Swimming goggles are held on by one elastic strap, adjustable on both sides. Datum: mid-nose at the window fronts, at strap height; x sideways, y back.

- It loops round a 3 mm bar on each side, at x=±74.3, y=17.1, in a slot 11.5 mm high.
- Each doubled end weaves through a buckle with three bars, 1.6 mm wide at 3.7 mm pitch; slots 11 x 2.1 mm, teeth 0.5 mm high on the end bars. Buckle centres: (84.5, 26) and (-85, 24), with the row of bars 80° from the x axis, mirrored on the left.
- Head girth 520 to 600 mm, of which the goggles cover 160 mm; pull 3 to 8 N.
- The setting holds at 20 N; the ends must not slip out of the buckles.
- It should not ride up the head.
- The supplier forms pieces only as they lie in the product, here threaded and slack, with 0.6 mm between layers for tooling.
- Chlorine, sea water, sun, 60 °C. 300,000 a year.

The strap has to span 360 to 440 mm at a gentle pull, so it must stretch by about a fifth. Silicone of 40 Shore A does that and stands pool water and heat.

At 1.2 mm thick, two layers make 2.4 mm and are pinched by the 2.1 mm slots. The tails are 11 mm wide to fill the slots' length. At 20 N they carry about 1.6 MPa.

A length of 472 mm leaves some 80 mm of adjustment. It ends where the strap widens toward the back, and at the other end at the finger tabs, whose 13.5 mm shoulders and 2.2 mm rim catch on the buckle.

The back widens to 24.5 mm and is split over 194 mm into two bands, which spread over the head. The split's round ends and edges keep tears from starting.

It is compression moulded in its threaded curve, with a slide for the split. The slack strap keeps that curve, which is the price of forming it this way.

CAD program (FreeCAD, mm):

```python
"""Strap."""

import math
import FreeCAD as App
import Part
from FreeCAD import Vector

lug_bar, lug_bar_d = Vector(74.3, 17.1, 0), 3  # the strap turns round it
strap_l, strap_t = 472, 1.2
tail_w = 11
strap_rows = [(0, 17.5), (12, 18), (45, 20.5), (70, 22.5), (92, 24.5), (101, 23), (109, 18.5), (117, 13), (125, tail_w)]  # (from its middle, width)
split_end, split_w, split_r = 97, 8.5, 0.5  # from the strap's middle; width at the round ends; radius of the edges
split_middle, split_gap = 12, 0.3  # the two bands lie together here
tab_l, tab_w, shoulder_w = 22, 12, 13.5  # the finger tab on each tail
tab_rim_w, tab_rim_t, tab_rim_r = 2, 2.2, 0.8  # a thickened rim runs round it
bar_w = 1.6
pinch = 0.3  # the slots are this much narrower than the doubled strap
bar_pitch = bar_w + 2 * strap_t - pinch
tooth_h = 0.5
back_turn = (Vector(0, 38, 0), -87)
side_turns = {1: [(Vector(80, 82, 0), -7), (Vector(122, 47, 0), 40)], -1: [(Vector(85, 82.5, 0), -7)]}
buckle_turn = App.Rotation(Vector(0, 0, 1), 80)
buckle_at = {1: App.Placement(Vector(84.5, 26, 0), buckle_turn), -1: App.Placement(Vector(85, 24, 0), buckle_turn)}
tail_toward = {1: Vector(87.5, 60, 0), -1: Vector(92, 60, 0)}
between_layers = 0.6  # room for a blade of the mould; the layers are drawn that much further into the bars, which press them together
under = (bar_pitch - strap_t - between_layers) / 2  # radius of the layer that is pressed on a bar
over = under + strap_t + between_layers
upright = Vector(0, 0, 1)


def strap_path(side):
    """The middle line of half the strap, from the back of the head through buckle and lug to its tail: an arc round each turn, then a straight to the next."""
    front, middle, rear = (
        buckle_at[side].multVec(Vector(k * bar_pitch, abs(k) * tooth_h, 0)) for k in (-1, 0, 1)
    )
    turns = [back_turn, *side_turns[side], (rear, over), (middle, -under), (front, over), (lug_bar, (lug_bar_d + strap_t) / 2),
             (front, -under), (middle, over), (rear, -under), (tail_toward[side], 0)]
    here = back_turn[0] - Vector(0, back_turn[1], 0)
    path = []
    for (a, ra), (b, rb) in zip(turns, turns[1:]):
        between = b - a
        angle = math.atan2(between.y, between.x) + math.asin((ra - rb) / between.Length)
        right = Vector(math.cos(angle), math.sin(angle), 0).cross(upright)
        leave, arrive = a + right * ra, b + right * rb
        halfway = a + (leave - here).normalize().cross(upright) * ra
        path += [Part.Arc(here, halfway, leave).toShape(), Part.LineSegment(leave, arrive).toShape()]
        here = arrive
    return path


def parameter(edge, t):
    """The edge's parameter at a fraction of its range."""
    return edge.FirstParameter + t * (edge.LastParameter - edge.FirstParameter)


def on_path(path, along):
    """The strap's own plane at a distance along its path: x runs on along it, and y is upright."""
    for edge in path:
        if along <= edge.Length:
            break
        along -= edge.Length
    at = parameter(edge, along / edge.Length)
    way = edge.tangentAt(at)
    return App.Placement(edge.valueAt(at), App.Rotation(way, upright, way.cross(upright)))


def trim_path(path, start, end):
    """The stretch of the path between two distances along it."""
    edges, passed = [], 0
    for edge in path:
        length = edge.Length
        a, b = max(start - passed, 0) / length, min(end - passed, length) / length
        if b - a > 1e-6:
            edges.append(edge.Curve.toShape(parameter(edge, a), parameter(edge, b)))
        passed += length
    return Part.Wire(edges)


def outline(*corners):
    """An outline that is symmetric about x, from the corners (x, width, radius) of one side."""
    both = [(Vector(x, side * width / 2, 0), r) for side in (1, -1) for x, width, r in corners[::side]]
    arcs = []
    for i, (corner, r) in enumerate(both):
        back = (both[i - 1][0] - corner).normalize()
        on = (both[(i + 1) % len(both)][0] - corner).normalize()
        half_angle = back.getAngle(on) / 2
        start = corner + back * (r / math.tan(half_angle))
        end = corner + on * (r / math.tan(half_angle))
        middle = corner + (back + on).normalize() * (r / math.sin(half_angle) - r)
        arcs.append((start, middle, end))
    edges = []
    for arc, following in zip(arcs, arcs[1:] + arcs[:1]):
        edges += [Part.Arc(*arc).toShape(), Part.LineSegment(arc[2], following[0]).toShape()]
    return Part.Face(Part.Wire(edges))


def tab_pocket():
    """The hollow over the panel, with round ends and sides that lean out by 20 degrees."""
    r = tab_w / 2 - tab_rim_w
    top_r = r + tab_rim_t * math.tan(math.radians(20))
    first, last = tab_rim_w + r, tab_l - tab_rim_w - r
    bottom, top = strap_t / 2, strap_t / 2 + tab_rim_t
    profile = Part.makePolygon([
        Vector(first, -r, bottom), Vector(first, r, bottom),
        Vector(first, top_r, top), Vector(first, -top_r, top), Vector(first, -r, bottom),
    ])
    pocket = Part.Face(profile).extrude(Vector(last - first, 0, 0))
    for x, turn in ((first, 90), (last, -90)):
        centre = Vector(x, 0, bottom)
        round_end = Part.makeCone(r, top_r, tab_rim_t, centre, Vector(0, 0, 1), 180)
        round_end.rotate(centre, Vector(0, 0, 1), turn)
        pocket = pocket.fuse(round_end)
    return pocket.removeSplitter()


def finger_tab():
    """Lies along x from its shoulders: a rounded rim round a panel as thin as the strap."""
    face = outline((0, shoulder_w, 1.5), (2.5, shoulder_w, 2), (5, tab_w, 3), (tab_l, tab_w, tab_w / 2 - 0.5))
    face.translate(Vector(0, 0, -tab_rim_t / 2))
    tab = face.extrude(Vector(0, 0, tab_rim_t))
    rim = [edge for edge in tab.Edges if abs(edge.CenterOfMass.z) > tab_rim_t / 4]
    tab = tab.makeFillet(tab_rim_r, rim)
    pocket = tab_pocket()
    return tab.cut(pocket).cut(pocket.mirror(Vector(0, 0, 0), Vector(0, 0, 1)))


def cross_section(width):
    """The strap's section with its round sides, across x."""
    r = strap_t / 2
    y = width / 2 - r
    return Part.Wire([
        Part.LineSegment(Vector(0, -y, r), Vector(0, y, r)).toShape(),
        Part.Arc(Vector(0, y, r), Vector(0, y + r, 0), Vector(0, y, -r)).toShape(),
        Part.LineSegment(Vector(0, y, -r), Vector(0, -y, -r)).toShape(),
        Part.Arc(Vector(0, -y, -r), Vector(0, -y - r, 0), Vector(0, -y, r)).toShape(),
    ])


def band(path, rows, end):
    """The strap from the first of the rows to a distance along its path."""
    sections = []
    for along, width in rows:
        section = cross_section(width)
        section.Placement = on_path(path, along)
        sections.append(section)
    return trim_path(path, rows[0][0], end).makePipeShell(sections, True, False)


def half_strap(side):
    path, shoulder, neck = strap_path(side), strap_l / 2 - tab_l, strap_rows[-1][0]
    # the wide back, then the tail
    half = band(path, strap_rows, neck).fuse(band(path, strap_rows[-1:], shoulder + tab_rim_w / 2))
    tab = finger_tab()
    tab.Placement = on_path(path, shoulder).multiply(tab.Placement)
    half = half.fuse(tab)

    straight = split_end - split_w
    plane = on_path(path, straight)
    split = outline(  # the split
        (0, split_gap, 0.1), (split_middle, split_gap, 100), (split_end, split_w, split_w / 2 - 0.3),
    ).extrude(Vector(0, 0, 40))
    split.Placement = plane.multiply(App.Placement(Vector(-straight, 0, -20), App.Rotation()))

    to_local = plane.inverse()
    through = plane.Rotation.multVec(Vector(0, 0, 1))

    def on_split_rim(edge):
        """Runs along the split on a face of the strap, not through its thickness."""
        box, at = edge.BoundBox, parameter(edge, 0.5)
        middle = edge.valueAt(at)
        return (
            middle.x > split_r
            and max(-box.ZMin, box.ZMax) < split_w / 2 + split_r
            and to_local.multVec(middle).x < split_w + split_r
            and abs(edge.tangentAt(at).dot(through)) < 0.99
        )

    half = half.cut(split)
    return half.makeFillet(split_r, [edge for edge in half.Edges if on_split_rim(edge)])


result = half_strap(1).fuse(half_strap(-1).mirror(Vector(0, 0, 0), Vector(1, 0, 0))).removeSplitter()
Part.show(result)
```
